One of the arms that carry a pan over a gas burner. It is joined to a horizontal steel frame wire, 6 mm in diameter, which is the datum.
- The burner's centre is 112 mm from the wire's axis, and the pan's underside is 34 mm above it.
- The smallest pan has a 120 mm base, centred on the burner.
- The burner's cap is up to 100 mm wide, with its top 21 mm above the wire's axis.
- Load: 25 N at the tip in normal use, and 50 N if a pan rocks on two opposite arms. No lasting bend.
- Flame, boil-overs and dishwashing.
- Four to a hob, 200,000 a year.

The pan's edge is 52 mm from the wire, so the arm has to reach well past that. Its tip ends 70 mm out, which gives the smallest pan 18 mm to stand on.

I bend it from flat mild steel wire, 8 x 5 mm with 1 mm edges, and enamel it after welding. One bend makes the leg and the arm; its inside radius of 5 mm equals the thickness. The leg stands with its 8 mm face against the frame wire, over the wire's full height, which gives a good resistance weld.

The load acts 64.5 mm from the leg's axis. The section's modulus is 31.5 mm³, so 25 N gives 51 MPa and 50 N gives 102 MPa, against a yield of 235 when cold. The arm works in the flame's hot gas, though, and at 300 °C mild steel starts to yield at about 140 MPa. Both cases still pass. That is why the wire isn't 6 x 4 mm: its modulus is 14.6 mm³ and the lever 65 mm, so 50 N would give 222 MPa. The rocking case would miss by about 80 MPa, and the arm could take a lasting bend.

The arm's underside passes 8 mm above the burner cap.

The part in OpenSCAD (millimetres):

```openscad
// Long finger. The origin is on the leg's axis at its foot, 5.5 mm from the frame wire's axis toward the burner and 3 mm below it; x runs toward the burner, z up.

$fn = 96;

TOP = 67;
WELL_H = 7;
FLOOR_Z = TOP - WELL_H;
GRATE_TOP = TOP + 32;
FLAT_W = 8;
FLAT_T = 5;
FLAT_EDGE = 1;
FLAT_R = 7.5;
LONG_REACH = 64.5;
BUMP_H = 2;
LEG_Z = FLOOR_Z + BUMP_H;
FINGER_H = GRATE_TOP - FLAT_T / 2 - LEG_Z;
eps = 0.01;

module flat() {
    offset(r = FLAT_EDGE)
        offset(delta = -FLAT_EDGE)
            square([FLAT_T, FLAT_W], center = true);
}

union() {
    // leg
    linear_extrude(height = FINGER_H - FLAT_R + eps)
        flat();

    // bend
    translate([FLAT_R, 0, FINGER_H - FLAT_R])
        rotate([90, 0, 0])
            rotate([0, 0, 90])
                rotate_extrude(angle = 90)
                    translate([FLAT_R, 0])
                        flat();

    // arm
    translate([FLAT_R - eps, 0, FINGER_H])
        rotate([0, 90, 0])
            linear_extrude(height = LONG_REACH - FLAT_R + eps)
                flat();
}
```
